This piece closes the underside of a box-carrying arm on an indoor robot. It hides the frame and a cable, carries no part of the box, and sees only hands and the odd knock. The technician takes it off to reach the cable.

Work from the arm's hinge axis: "out" is toward the tip, "up" toward the carrying face. Two frame plates, 8 mm thick and centred 67 mm to either side of the middle, have lower edges that rise from 96 up at 36 out to 112.7 up at 552 out, where the plates end. Each has M3 threads in this edge at 70, 260 and 480 out.

Side walls stand 154 mm apart, and their edges end 2 mm below the plates' edges. At the hinge end the opening turns downward: from 36 out and 94 up it runs to 50.5 out and 36 up, where it ends beside a drum. A tip cap starts at 562 out. Ten a year.

Both openings are flat and share one straight corner, so a single sheet with one bend covers them. ABS sheet is cut by laser, bent hot over a form and painted; no mould is needed for ten a year.

The sheet is 2 mm thick and lies flush with the side walls' edges. It is 153.4 mm wide, which leaves 0.3 mm a side between the walls. The long leg follows the taper of the frame plates and stops 0.3 mm short of the tip cap. The bend has a 3 mm inside radius. It turns the short leg down over the hinge end and stiffens that leg, which has no screws of its own.

Six holes of 3.6 mm lie over the threads in the frame plates. They are a little wider than a normal M3 clearance, which helps with a hot-bent sheet. Six screws free the whole underside.

The part in build123d (millimetres):

```python
"""Under panel. The origin lies on the hinge axis, midway between the side walls: out is -x, up is y, and z runs across."""

import math
from functools import cache
from build123d import *

CARRIER_HALF = 81
CARRIER_WALL = 4
COVER_END = -562
BLOCK_Y, BLOCK_Z, BLOCK_SLOPE = -36, 94, 1 / 4  # the corner that both openings share, and how far the short one runs out per mm down
BLOCK_END_Z = 36  # where the short opening ends, beside the drum
TIP_Z = 111  # the underside at the cover's end
STRIP_W, STRIP_T, STRIP_ROOT, STRIP_TIP, STRIP_SLANT = 21, 3, -131, -420, 13
PANEL_T = 2
REDUCER_S = 92  # less OUTPUT_H, it gives the frame plates' outer faces
OUTPUT_H = 21
ARM_OUT = REDUCER_S - OUTPUT_H
ARM_T = 8
ARM_IN = ARM_OUT - ARM_T
PANEL_SCREWS = (-70, -260, -480)
THREAD = {3: (0.5, 2.5, 3.4), 4: (0.7, 3.3, 4.5), 5: (0.8, 4.2, 5.5), 6: (1, 5, 6.6), 8: (1.25, 6.8, 9)}
UP, DOWN = (0, 0, 1), (0, 0, -1)
SIDES = (1, -1)  # left, right


def turn_at(a, b, c):
    """The unit ways into and out of corner b, and the angle turned there, positive to the right."""
    into, out = (Vector(b) - Vector(a)).normalized(), (Vector(c) - Vector(b)).normalized()
    return into, out, math.atan2(-into.cross(out).Z, into.dot(out))


def outline(corners):
    """A flat face within corners (x, y) or (x, y, radius)."""
    runs = []
    for k, corner in enumerate(corners):
        at, r = Vector(corner[:2]), corner[2] if len(corner) > 2 else 0
        into, out, angle = turn_at(corners[k - 1][:2], corner[:2], corners[(k + 1) % len(corners)][:2])
        leg = r * math.tan(abs(angle) / 2)
        runs.append((at - into * leg, at + (out - into).normalized() * r * (1 / math.cos(angle / 2) - 1), at + out * leg) if leg else (at,))
    edges = []
    for before, run in zip([runs[-1], *runs], runs):
        edges.append(Edge.make_line(before[-1], run[0]))
        if len(run) == 3:
            edges.append(Edge.make_three_point_arc(*run))
    face = Face(Wire(edges))
    return face if face.normal_at().Z > 0 else -face


def prism(corners, start, end, plane=Plane.XY):
    """An outline drawn on a plane, extruded from start to end along its normal."""
    face = outline(corners) if isinstance(corners, list) else corners
    return Solid.extrude(plane.offset(start) * face.faces()[0], plane.z_dir * (end - start))


class Fold:
    """A sheet folded along a path of corners in the xy plane, with its material to the right of the path.
    In the blank, x runs along the path and y is the piece's z."""

    def __init__(self, path, radii, t, k=0.5):
        self.t, self.k, self.flats, self.bends = t, k, [], []
        start, w = Vector(path[0]), 0
        for a, b, c, r in zip(path, path[1:], [*path[2:], None], [*radii, 0]):
            into, out, angle = turn_at(a, b, c) if c else ((Vector(b) - Vector(a)).normalized(), None, 0)
            right, reach = Vector(into.Y, -into.X), r + t * (angle > 0)
            leg = reach * math.tan(abs(angle) / 2)
            length = (Vector(b) - start).length - leg
            self.flats.append((Plane(start - into * w, into, right), w, w + length))
            w += length
            if c:
                allowance = abs(angle) * (r + k * t)
                self.bends.append((Vector(b) - into * leg + right * math.copysign(reach, angle), r, math.degrees(angle), w, w + allowance))
                start, w = Vector(b) + out * leg, w + allowance
        self.length = w

    def along(self, flat, point):
        """Where a point of that flat lies in the blank."""
        return self.flats[flat][0].to_local_coords(Vector(point)).X

    def point(self, flat, w):
        return self.flats[flat][0].from_local_coords((w, 0, 0))

    def solid(self, blank):
        strip = lambda w0, w1: (blank & outline([(w0, -999), (w1, -999), (w1, 999), (w0, 999)])).faces()
        parts = [Solid.extrude(plane * face, plane.z_dir * self.t) for plane, w0, w1 in self.flats for face in strip(w0, w1)]
        for (plane, *_), (centre, _, angle, w0, w1) in zip(self.flats, self.bends):
            for face in strip(w0, w1):
                low, high = face.bounding_box().min.Y, face.bounding_box().max.Y
                section = Face(Wire.make_polygon([plane.from_local_coords((w0, y, z)) for y, z in ((low, 0), (high, 0), (high, self.t), (low, self.t))]))
                parts.append(Solid.revolve(section, abs(angle), Axis(centre, DOWN if angle > 0 else UP)))
        return parts[0].fuse(*parts[1:]).clean()


TAPER = (TIP_Z - BLOCK_Z) / (BLOCK_Y - COVER_END)
CARRIER_IN = CARRIER_HALF - CARRIER_WALL


def under_z(y, above=0):
    """The tapering underside."""
    return BLOCK_Z + (BLOCK_Y - y) * TAPER + above * math.hypot(1, TAPER)


def block_y(z, inside=0):
    """The short leg's outer face."""
    return BLOCK_Y - (BLOCK_Z - z) * BLOCK_SLOPE + inside * math.hypot(1, BLOCK_SLOPE)


def strip_outline(grow=0, beyond=0):
    inner, outer, slant = CARRIER_HALF - STRIP_W - grow, CARRIER_HALF + beyond, STRIP_SLANT * beyond / STRIP_W
    half = (STRIP_ROOT - STRIP_TIP) / 2 + grow
    return [(outer, -half - slant), (outer, half + slant), (inner, half - STRIP_SLANT, 3.5), (inner, STRIP_SLANT - half, 3.5)]


def make_grip_strip():
    with BuildPart() as strip:
        add(prism(strip_outline(), 0, STRIP_T))
    return strip.part


PANEL_FOLD = Fold([(block_y(BLOCK_END_Z), BLOCK_END_Z), (BLOCK_Y, BLOCK_Z), (COVER_END + 0.3, under_z(COVER_END + 0.3))], [3], PANEL_T)


@cache
def panel_blank():
    with BuildSketch() as blank:
        Rectangle(PANEL_FOLD.length, 2 * CARRIER_IN - 0.6, align=(Align.MIN, Align.CENTER))
        with Locations(*[(PANEL_FOLD.along(1, (y, under_z(y))), side * (ARM_IN + ARM_T / 2)) for y in PANEL_SCREWS for side in SIDES]):
            Circle(THREAD[3][2] / 2 + 0.1, mode=Mode.SUBTRACT)
    return blank.sketch


strip = make_grip_strip()

with BuildPart() as panel:
    add(PANEL_FOLD.solid(panel_blank()))

result = panel.part
```
